Two gas-filled metal capsules calm the feed pressure in a petrol pump. A wave washer between them loads their rims, and one spacer is needed on each side of it: 600,000 a year for 300,000 pumps.

Measured from a capsule's rim face, positive toward the washer:
- Capsule: 34.5 mm outside diameter. The rim is flat from 30 mm outward, with a weld along its very edge that must not be pressed. The dome inside rises to 2.4 and must not be touched.
- Washer: four waves, 26 mm inside and 34.5 mm outside diameter, so it overhangs the dome's flank.
- Chamber bore: 35 mm.
- Load: 400 N, at most 490 N, steady.
- Petrol at 4 to 6 bar, -30 to 120 °C.
- Stack length adds to the pump's length. Assemblers shouldn't have to look which way round it goes.

A plain turned ring is enough, so the sizes come from what it must avoid. The 31 mm bore keeps it 0.5 mm off the bend at the dome's root when both are centred. At 2.5 mm long it holds the washer 0.1 mm above the dome's top and adds no more length than that. The outside is 34.6 mm, which drops into the chamber with 0.2 mm a side.

Chamfers of 0.9 mm on both outer edges end the bearing face at 32.8 mm diameter, 0.85 mm inside the capsule's edge when both are centred, to keep the clamp off the weld. They are the same on both faces, and the ring fits either way round.

Both sizes leave room for parts that lie off centre. The ring has 0.2 mm of play a side in the chamber and the capsule has 0.25 mm, so the two can lie 0.45 mm off each other. The edge of a 30 mm bore would then press up to 0.45 mm onto the bend, and with 0.6 mm chamfers the bearing face would come within 0.1 mm of the capsule's edge, where the weld is. The face runs from 31 to 32.8 mm diameter, and at worst stays 0.05 mm off the bend and 0.4 mm inside the capsule's edge.

The face has 90 mm². At 490 N it presses on the capsule's rim with 5.4 MPa. The washer bears only on the crests of its four waves, with about 120 N each, and may bed in slightly there. Under a steady load that does no harm, so hardening would gain nothing. 304 stainless resists the fuel as it is; tumbling takes off the burrs that could mark the 0.2 mm thick capsule.

The model, in FreeCAD:

```python
"""Damper ring."""

import FreeCAD as App
import Part
from FreeCAD import Vector

DAMPER_BORE = 35
LEDGE_D = 30
SPACER_L = 2.5

outside = DAMPER_BORE - 0.4
inside = LEDGE_D + 1  # clears the bend at the dome's root, even off centre

disc = Part.makeCylinder(outside / 2, SPACER_L)
# the chamfers keep the clamp off the capsules' welds
rims = [e for e in disc.Edges if isinstance(e.Curve, Part.Circle)]
disc = disc.makeChamfer(0.9, rims)

result = disc.cut(Part.makeCylinder(inside / 2, SPACER_L + 2, Vector(0, 0, -1)))
Part.show(result)
```
